This nut squeezes a rubber seal onto a cable of 9 to 14 mm at the outdoor end of a gland, and a fitter tightens it with a spanner. Measured rearwards from the shoulder of the sleeve's hexagon, the sleeve has an M22 x 1.25 thread from 4.7 to 12.7 mm, tapering at 45° at its end, and a plain 20.3 mm nose to 17.2 mm; beyond the nose stand 6.2 mm of seal, 20.4 mm across, and two loose 20.2 mm discs of 0.5 mm each, one of which is removed before the cable goes in. On a 9 mm cable the nut must travel at least 4.1 mm from hand-tight with both discs in, and then stop on metal, bearing 35 Nm, and the rubber must never meet its thread; 20,000 a year, within a 32 mm circle.

The rubber decides the inside. A smooth chamber, 20.5 mm across and 7.1 mm deep, holds the discs and, once nipped, the seal's band, and the sleeve's nose follows them in like a piston, so no rubber reaches the thread.

The chamber's mouth is chamfered at 45°. The tapered end of the sleeve's thread lands there after 4.5 mm of travel, just beyond the 4.1 mm needed. Ahead of the chamfer, an undercut gives the threading tool room to end.

The undercut leaves 0.9 mm of wall, or 65 mm². At 35 Nm on the stop the pull is about 6.2 kN, which gives 95 MPa, well within brass. On a thick cable the rubber stops the nut first, so the fitter must tighten less.

The end wall is 2 mm thick, with a 16 mm hole chamfered to spare the sheath. The nut is turned from 25 mm hexagon bar, with a 24 mm round skirt, and nickel plated.

The part in FreeCAD (millimetres):

```python
"""Cap nut; z = 0 is its rear face, and Z points forwards, to the sleeve's hexagon."""

import math

import FreeCAD as App
import Part
from FreeCAD import Vector

FLATS, CORNERS, BARREL = 25, 27.3, 24
HEX_SLOPE = math.tan(math.radians(30))
HEX_CHAMFER = (CORNERS - BARREL) / 2 * HEX_SLOPE
EDGE, BLEND = 0.3, 0.4
JOINT_D = 22
UNDERCUT_D, UNDERCUT_WIDTH = 22.2, 1.5  # behind the inside thread
NUT_LENGTH, NUT_HEX, NUT_FACE_D = 17.5, 6.1, 23
CABLE_HOLE, HOLE_CHAMFER = 16, 0.4
NUT_WALL, NUT_CHAMBER_D, NUT_CHAMBER = 2, 20.5, 7.1  # end wall, and the smooth chamber of the seal, whose chamfered mouth is the nut's stop
NUT_STOP_Z = NUT_WALL + NUT_CHAMBER
NUT_UNDERCUT_Z = NUT_STOP_Z + (UNDERCUT_D - NUT_CHAMBER_D) / 2
NUT_THREAD_Z = NUT_UNDERCUT_Z + UNDERCUT_WIDTH
NUT_OUTSIDE = [
    (NUT_FACE_D, 0), (CORNERS, (CORNERS - NUT_FACE_D) / 2 * HEX_SLOPE), (CORNERS, NUT_HEX - HEX_CHAMFER),
    (BARREL, NUT_HEX), (BARREL, NUT_LENGTH - EDGE), (BARREL - 2 * EDGE, NUT_LENGTH)]
NUT_STOP = [(NUT_CHAMBER_D, NUT_STOP_Z), (UNDERCUT_D, NUT_UNDERCUT_Z)]
NUT_INSIDE = [
    (CABLE_HOLE + 2 * HOLE_CHAMFER, 0), (CABLE_HOLE, HOLE_CHAMFER), (CABLE_HOLE, NUT_WALL), (NUT_CHAMBER_D, NUT_WALL),
    *NUT_STOP, (UNDERCUT_D, NUT_THREAD_Z), (JOINT_D, NUT_THREAD_Z), (JOINT_D, NUT_LENGTH)]


def section(outline, blends=()):
    """The half section between an outline and the axis; blends: the corners that are rounded."""
    points = [Vector(0, d / 2, z) for d, z in [(0, outline[0][1]), *outline, (0, outline[-1][1])]]
    edges = []
    start = points[0]
    for place, before, corner, after in zip(outline, points, points[1:], points[2:]):
        if place in blends:
            u = (before - corner).normalize()
            v = (after - corner).normalize()
            half = u.getAngle(v) / 2
            first = corner + u * (BLEND / math.tan(half))
            middle = corner + (u + v).normalize() * (BLEND / math.sin(half) - BLEND)
            last = corner + v * (BLEND / math.tan(half))
            edges.append(Part.LineSegment(start, first).toShape())
            edges.append(Part.Arc(first, middle, last).toShape())
            start = last
        else:
            edges.append(Part.LineSegment(start, corner).toShape())
            start = corner
    edges.append(Part.LineSegment(start, points[-1]).toShape())
    edges.append(Part.LineSegment(points[-1], points[0]).toShape())
    return Part.Face(Part.Wire(edges))


def hexagon_bar(start, end):
    radius = FLATS / 2 / math.cos(math.radians(30))
    corners = [
        Vector(radius * math.cos(math.radians(60 * i)), radius * math.sin(math.radians(60 * i)), start)
        for i in range(6)]
    return Part.Face(Part.makePolygon(corners + corners[:1])).extrude(Vector(0, 0, end - start))


def turned(profile):
    return profile.revolve(Vector(0, 0, 0), Vector(0, 0, 1), 360)


nut = hexagon_bar(0, NUT_LENGTH)
nut = nut.common(turned(section(NUT_OUTSIDE, blends=[(BARREL, NUT_HEX)])))
nut = nut.cut(turned(section(NUT_INSIDE)))

result = nut.removeSplitter()
Part.show(result)
```
